This part closes the gearbox of a robot vacuum's wheel arm and carries the outer half of its bearings. All positions count from the motor axis at the motor's face, x toward the wheel axle, z outboard.

- The gearbox rim lies at z = 20.3: arcs of 16 mm radius at x = 0 and 23 mm at x = 59.5, joined by tangents, wall 1.6 mm. Bosses for 2.2 mm screws stand at (-12.4, 0) and (73.5, ±20).
- Two 2 mm gear pins at x = 16.1 and 35.35 end at z = 21. Their gears end at z = 13 and 19.4.
- A flanged bush, 9 mm across and 9 mm long, sits at x = 59.5 with its flange from z = 19.3 to 20.3.
- The arm pivots about x = 0 in a 9.3 mm saddle that starts at z = 25 and is 2.2 mm thick.
- A fixed rib, 23 mm above the axle from z = 20.5 outward, stops the arm's rise.
- The wheel carries 8.6 N at z = 35; the inner bush is centred at z = 8.6.
- Grease must stay in. 60,000 a year.

The outer bush takes more than the wheel's load, because the wheel overhangs it: 8.6 x (35 - 8.6) / (23.8 - 8.6) = 15 N. It therefore gets a full-length boss, 12.6 mm across, on the outside of a 2 mm plate. The plate is moulded in ABS.

The same plate does three more jobs. Its edge follows the gearbox and meets the rib when the arm is up. A 1 mm lip enters the gearbox with 0.15 mm of play and laps the joint against grease. A hollow 9 mm stub at x = 0 runs in the saddle.

Two bosses inside reach to 0.4 mm from the gears and hold the far ends of the pins, so neither pin is a cantilever. Their holes narrow toward the pin's end, which guides the pins in as the cover goes on. The mould parts at the inner face, and its core carries the pins for these holes and the bush.

CAD program (CadQuery, mm):

```python
"""Gear cover."""

import math
import cadquery as cq

THIN_WALL = 2  # inner mouldings
DRAFT, CORE_DRAFT = 0.7, 0.55  # degrees
SMALL_BOSS_D = 4.6
SMALL_CLEAR_D = 2.4
STAGES = [(0.5, 12, 52), (0.6, 12, 52), (0.8, 12, 48)]  # module, teeth of the pinion, teeth of the wheel
SWELL_ROOM = [0.1, 0.05, 0.15]  # on each centre distance, for the 0.8 % that its nylon gear grows in damp air
GEAR_X = [sum(m * (a + b) / 2 for m, a, b in STAGES[:k]) + sum(SWELL_ROOM[:k]) for k in range(4)]  # motor, two pins, axle
ARM_LENGTH = GEAR_X[3]
CASE_Y, CASE_DEPTH, CASE_TAIL_R, CASE_NOSE_R = 85, 20.3, 16, 23
COVER_Z = CASE_DEPTH + THIN_WALL
LAYERS = [(3.2, 7.2), (8, 12.5), (13.3, 19.1)]  # faces of the three gear wheels
END_PLAY = 0.2
PIN_D, PIN_LENGTH, PIN_Z = 2, 20, 1
CASE_EARS = [(-12.4, 0), (ARM_LENGTH + 14, 20), (ARM_LENGTH + 14, -20)]
BUSH_D = 9
BUSH_LENGTH = 9
BUSH_FLANGE_T = 1
OUTER_TRUNNION_D = 9
RUNNING_PLAY = 0.3
OPENING_Y = (83.8, 110, 129.5)  # room for arm and wheel, from the robot's middle like CASE_Y: inner side, saddle's inner face, outer side


def lean(height, angle=DRAFT):
    """How far a drafted face moves over that height."""
    return abs(height) * math.tan(math.radians(angle))


def turned(points, x=0):
    """A half section of (radius, height) points, revolved about the upright axis at x."""
    return cq.Workplane("XZ").polyline(points).close().revolve(360, (0, 0), (0, 1)).translate((x, 0, 0))


def post(d, foot, end, x):
    """A round boss from height foot to height end: d across at its end, wider by the draft at its foot."""
    return turned([(0, foot), (d / 2 + lean(end - foot), foot), (d / 2, end), (0, end)], x)


def bore(d, mouth, end, x, lead=0.3, taper=0):
    """A hole with a lead-in at its mouth; it is plain, or narrows by the taper."""
    return turned([(0, mouth), (d / 2 + lead, mouth), (d / 2, mouth + math.copysign(lead, end - mouth)),
                   (d / 2 - lean(end - mouth, taper), end), (0, end)], x)


CLUSTER_ENDS = [LAYERS[1][1] + 0.5, LAYERS[2][1] + 0.3]


def case_line(z, grow=0):
    """Outline of the gear case at height z: a small circle at the motor, a large one at the axle."""
    slope = math.asin((CASE_NOSE_R - CASE_TAIL_R) / ARM_LENGTH)
    tail, nose = CASE_TAIL_R + grow, CASE_NOSE_R + grow
    ax, ay = -tail * math.sin(slope), tail * math.cos(slope)
    bx, by = ARM_LENGTH - nose * math.sin(slope), nose * math.cos(slope)
    return (
        cq.Workplane("XY", origin=(0, 0, z))
        .moveTo(bx, -by)
        .threePointArc((ARM_LENGTH + nose, 0), (bx, by))
        .lineTo(ax, ay)
        .threePointArc((-tail, 0), (ax, -ay))
        .close()
    )


def ears(d, z0, z1):
    """Plain cylinders at the case's ears, between two heights."""
    return cq.Workplane("XY", origin=(0, 0, z0)).pushPoints(CASE_EARS).circle(d / 2).extrude(z1 - z0)


def bush_seat(mouth, x):
    """Press fit for a flanged bush 6 x 9: drafted from its mouth, with a plain land at the far end."""
    r, depth = (BUSH_D - 0.08) / 2, BUSH_LENGTH - BUSH_FLANGE_T + 0.2
    wide = r + lean(depth - 2.2, CORE_DRAFT)
    return turned([(0, mouth), (wide + 0.3, mouth), (wide, mouth + 0.3), (r, mouth + depth - 2.2), (r, mouth + depth),
                   (0, mouth + depth)], x)


# lip that keeps the grease in
lip = (
    case_line(CASE_DEPTH - 1, -1.75).extrude(1)
    .cut(case_line(CASE_DEPTH - 1, -2.85).extrude(1))
    .cut(ears(SMALL_BOSS_D + 0.5, CASE_DEPTH - 1, CASE_DEPTH))
)

cover = (
    case_line(CASE_DEPTH).extrude(THIN_WALL)
    .union(lip)
    .union(ears(SMALL_BOSS_D + 0.4, CASE_DEPTH, COVER_Z))
    .cut(ears(SMALL_CLEAR_D, CASE_DEPTH, COVER_Z))
)

for x, end in zip(GEAR_X[1:3], CLUSTER_ENDS):
    pin_d = PIN_D + 0.04 + 2 * lean(PIN_Z + PIN_LENGTH - end, CORE_DRAFT)
    cover = (
        cover.union(post(5, CASE_DEPTH, end + 2 * END_PLAY, x))
        .cut(bore(pin_d, end + 2 * END_PLAY, PIN_Z + PIN_LENGTH + 0.2, x, taper=CORE_DRAFT))
    )

cover = (
    cover.union(post(BUSH_D + 3.6, COVER_Z, CASE_DEPTH + BUSH_LENGTH - BUSH_FLANGE_T, ARM_LENGTH))
    .cut(bush_seat(CASE_DEPTH, ARM_LENGTH))
)

# outer trunnion
r, collar, end = OUTER_TRUNNION_D / 2, OPENING_Y[1] - CASE_Y - RUNNING_PLAY, 29.5
cover = cover.union(
    turned([(r - 1.9, COVER_Z), (r + 1.2, COVER_Z), (r + 1.15, collar), (r + 0.03, collar), (r - 0.04, end - 0.4),
            (r - 0.4, end), (r - 1.8, end)])
)

result = cover
```
